A drone's camera gimbal rolls between two upright brackets, and one floating plate must hold both brackets and rest on four dampers. Take the yoke's middle on the roll axis as datum, with left and right as seen from below. The plate's bracket side lies 24.85 mm above the axis in flight; the brackets, 1.5 mm thick, are centred 12.15 mm ahead and behind, each with a 6.6 mm tab on the centreline and a nut for an M3 screw 10.5 mm to the right. The dampers, 5.5 mm at the neck, sit 25 mm to each side, 20.5 mm behind and 26 mm ahead. The yoke, 20 mm thick, rolls 30° each way; its upper edge is 4 mm above the axis, rising to 8.4 mm between 28 and 48 mm left. A 2 mm pushrod, with a 3.6 mm socket shank and a nut 4 mm across flats at its bracket end, has its axis 15.4 to 16.6 mm ahead; with the yoke's left side raised 30°, it dips through the plate's plane from 7 mm left of the centreline outward. Make 1,000 a year.

Everything here is set by what swings past. The plate is routed from 1.5 mm phenolic laminate, since it carries only the gimbal.

The damper holes ask for 61 mm of width at both ends. Beside the yoke that is too much: at 30° of roll the yoke's deeper left edge would touch the corner. A waist of 54 mm leaves about 2.3 mm there.

Ahead of the front bracket, a notch 5.7 mm wide runs from the left edge to 5 mm short of the centreline. The pushrod dips through it at one end of the roll.

Each bracket gets an 8 × 1.7 mm slot for its tab and a 3.2 mm hole for its screw. A 22 × 16 mm window between the brackets takes out mass. All outer corners are rounded to 2 mm, and the plate ends 5 mm past the damper centres.

The part in OpenSCAD (millimetres):

```openscad
// Cradle. +x is right as seen from below, +y is ahead, +z is down in flight.
//
// The yoke's middle on the roll axis lies at (0, 141.5, 26.35); the brackets stand on the face at z = 1.5.

$fn = 96;

T = 1.5;  // this plate and the brackets; the laminate comes within 0.15
SLOT_W = T + 0.2;
M3_HOLE = 3.2;
DAMPER_HOLE = 5.5;
SHELF_W = 61;
DAMPER_X = 25;
REAR_DAMPER_Y = 121;
REAR_SHELF_TO = 129.8;
SHELF_NOTCH_Y = 127.1;
FRONT_DAMPER_Y = 167.5;
CRADLE_END = 5;
CRADLE_WAIST_W = 54;
ROD_NOTCH_X = -5;
ROD_NOTCH_YS = [154.8, 160.5];
CRADLE_WINDOW = [22, 16, 3];  // length, width, corner radius
YOKE_Y = 141.5;
YOKE_GAP = 17;
BEARING_W = 3;
BEARING_FLANGE_T = 0.6;
SHIM_T = 0.5;
SLEEVE_L = YOKE_GAP - 2 * BEARING_FLANGE_T;
BRACKET_OFF = SLEEVE_L / 2 + BEARING_W + SHIM_T;  // from the yoke's middle to each bracket
BRACKET_YS = [for (end = [-1, 1]) YOKE_Y + end * (BRACKET_OFF + T / 2)];
BRACKET_SCREW_X = 10.5;  // the screw stands on the side away from the pushrod
BRACKET_SLOT = 8;
SIDES = [-1, 1];

function both_sides(points) = [for (p = points, side = SIDES) [side * p[0], p[1]]];

module holes(diameter, points) {
    for (p = points) translate(p) circle(d = diameter);
}

// Slots for another plate's tabs.
module slots(length, places) {
    for (p = places) translate(p)
        hull()
            for (side = SIDES)
                translate([side * (length - SLOT_W) / 2, 0]) circle(d = SLOT_W);
}

module windows(size, places) {
    for (p = places) translate(p)
        offset(r = size[2])
            square([size[0] - 2 * size[2], size[1] - 2 * size[2]], center = true);
}

// Rounds outer and inner corners alike.
module rounded(r) {
    offset(r = r) offset(r = -2 * r) offset(delta = r) children();
}

rear = REAR_DAMPER_Y - CRADLE_END;
front = FRONT_DAMPER_Y + CRADLE_END;
wide = SHELF_W / 2;
waist = CRADLE_WAIST_W / 2;
right = [
    [wide, rear], [wide, SHELF_NOTCH_Y], [waist, REAR_SHELF_TO],
    [waist, ROD_NOTCH_YS[0]], [wide, ROD_NOTCH_YS[1]], [wide, front]
];
left = [for (i = [len(right) - 1 : -1 : 0]) [-right[i][0], right[i][1]]];
notch = [for (i = [1, 0]) [ROD_NOTCH_X, ROD_NOTCH_YS[i]]];  // the roll pushrod swings through it

module outline() {
    difference() {
        rounded(2)
            polygon(concat(
                right,
                [for (i = [0 : 1]) left[i]],
                notch,
                [for (i = [2 : len(left) - 1]) left[i]]
            ));
        windows(CRADLE_WINDOW, [[0, YOKE_Y]]);
        slots(BRACKET_SLOT, [for (y = BRACKET_YS) [0, y]]);
        holes(M3_HOLE, [for (y = BRACKET_YS) [BRACKET_SCREW_X, y]]);
        holes(DAMPER_HOLE, both_sides([[DAMPER_X, REAR_DAMPER_Y], [DAMPER_X, FRONT_DAMPER_Y]]));
    }
}

linear_extrude(height = T) outline();
```
